Inside a model submarine, a central nut is pulled forward to close the hull. This bar takes the pull to two side rails. Datum: the middle of the bar, x across, y aft, z up.
- Nut: brass, with a knurled shank 9.04 mm thick and 10 mm long. Its 12 mm flange lies behind the bar, with its bearing face at y 5.
- Side rails: inner faces at x ±38.6, sheet 1.9 mm thick. Each has two 3.2 mm holes at z ±4.5 for M3 x 10 screws.
- Room: a plate stands at y 6.5 and another at y -7. The rails are 28 mm high.
- Load: 200 N forward at the nut, half to each rail. The nut must stay square to the axis.
- Dry hull, some condensation.
- Quantity: 1,000 a year.

This is a beam of 77.2 mm with 200 N in the middle, so its bending moment is at most 200 x 77.2/4 = 3,860 N mm. A standard flat bar of 10 x 16 mm does it without any milling: sawn to length, drilled, reamed and tapped.

The weakest section is at the nut's hole, where 7 mm of the 16 mm height remain. There the section modulus is 7 x 10²/6 = 117 mm³ and the stress 33 MPa, far below what 6061-T6 bears. The 10 mm depth also gives the nut's shank its full length, which keeps it square.

The hole is reamed to 9 mm for the press fit and has a 0.3 mm countersink to start the nut. Each end has two M3 threads, 10 mm deep. A 10 mm screw through 1.9 mm of rail uses 8.1 mm of that, so it clamps before it bottoms.

CAD program (build123d, mm):

```python
"""Crosshead. It takes the closing rod's pull from the draw nut to both side rails."""

from build123d import *

CROSSHEAD, CROSSHEAD_BORE, CROSSHEAD_SCREWS, CROSSHEAD_THREAD = (10, 16), 9, 9, 10  # length and height of its section
SIDE_RAIL_X = 40.5
SIDE_RAIL_T = 1.9
CROSSHEAD_HALF = SIDE_RAIL_X - SIDE_RAIL_T
AFT = (0, 1, 0)


def across(y):
    """A sketch plane square to the hull's axis: its x is x, its y is z, and it faces forward."""
    return Plane(origin=(0, y, 0), x_dir=(1, 0, 0), z_dir=(0, -1, 0))


def crosshead_screw_planes():
    """Planes on the crosshead's ends, facing out."""
    return [Plane(origin=(side * CROSSHEAD_HALF, 0, k * CROSSHEAD_SCREWS / 2), x_dir=AFT, z_dir=(side, 0, 0)) for side in (1, -1) for k in (1, -1)]


with BuildPart() as bar:
    Box(2 * CROSSHEAD_HALF, *CROSSHEAD)
    with Locations(across(CROSSHEAD[0] / 2).rotated((0, 0, 180))):
        CounterSinkHole(CROSSHEAD_BORE / 2, CROSSHEAD_BORE / 2 + 0.3, counter_sink_angle=90)
    with Locations(*crosshead_screw_planes()):  # M3
        Hole(1.5, CROSSHEAD_THREAD)
        Hole(1.25, CROSSHEAD_THREAD + 2)

result = bar.part
```
